A mixer's drum turns on a spindle behind its floor, and the spindle's boss hangs from two pivots. This part joins the boss to one pivot; two make the carrier.

Origin: where the drum's axis crosses the tilt axis. Distances are "out" along the tilt axis and "back" along the drum's axis.
- Pivot: a steel cylinder 50 mm across on the tilt axis, from 335 to 381 mm out.
- Boss: a steel cylinder 50 mm across on the drum's axis, centred 276 mm back, 56 mm long.
- Drum: flat floor 241.5 mm back to a radius of 152 mm, then sloping to a wall of 292.5 mm radius, 115 mm back. A gear ring of 336 mm radius lies ahead of the tilt axis. The drum's hub, 70 mm across, stands out of the floor and ends 246 mm back.
- Fixed post: inner face 385 mm out. It carries the pivot's bearing bush, 56 mm across, which starts 382 mm out.
- Load: 880 N at the pivot's bearing, 402 mm out, in any direction across the tilt axis, plus 70 Nm about that axis.
- Outdoors, wet; 40,000 a year.

Bending and twisting come together here, and the load's direction changes with tilt, so a round tube suits best. I take S355, 42 × 3 mm. Beside the boss the bending moment is 880 N × 377 mm = 332 Nm, which gives 99 MPa. The twist, 880 N × 276 mm plus 70 Nm, adds 47 MPa of shear. Together they make about 130 MPa.

The tube runs back at 357 mm out, turns once and meets the boss at 276 mm back. Its outer side then passes the post with 7 mm and the bearing bush with 4 mm, and its inner side clears the drum's floor by 13.5 mm and the hub by 9 mm. All these gaps are tight and could pinch a finger, a price of the compact carrier. A finger needs 25 mm, so I ask the posts' designer for a crushing-hazard sign on each post, 30 mm wide, beside the arm's path and 130 mm below the tilt axis. For the manual I give this warning: "Keep your hands off the carrier and the back of the drum while the drum turns or tilts." Sign and warning leave the gaps as tight as they are, so the danger remains for anyone who ignores them. The model below holds only the arm.

A single bend of 165 mm radius, nearly four diameters, keeps the tube round and follows the sloping floor. Both ends are coped to 25 mm radius, so they sit on the pivot and the boss for welding. The powder coat comes afterwards.

The model, in CadQuery:

```python
"""Yoke arm."""

import cadquery as cq

YOKE_D, YOKE_WALL, YOKE_X, YOKE_Z, YOKE_R, YOKE_SHORT = 42, 3, 357, -276, 165, 16
BOSS_D = 50

path = (
    cq.Workplane("XZ")
    .moveTo(YOKE_X, -YOKE_SHORT)
    .lineTo(YOKE_X, YOKE_Z + YOKE_R)
    .tangentArcPoint((YOKE_X - YOKE_R, YOKE_Z), relative=False)
    .lineTo(YOKE_SHORT, YOKE_Z)
)
arm = (
    cq.Workplane("XY", origin=(YOKE_X, 0, -YOKE_SHORT))
    .circle(YOKE_D / 2)
    .circle(YOKE_D / 2 - YOKE_WALL)
    .sweep(path)
)

# both ends are coped
top_boss = cq.Workplane("YZ", origin=(YOKE_X, 0, 0)).circle(BOSS_D / 2).extrude(YOKE_D, both=True)
low_boss = cq.Workplane("XY", origin=(0, 0, YOKE_Z)).circle(BOSS_D / 2).extrude(YOKE_D, both=True)

result = arm.cut(top_boss).cut(low_boss)
```
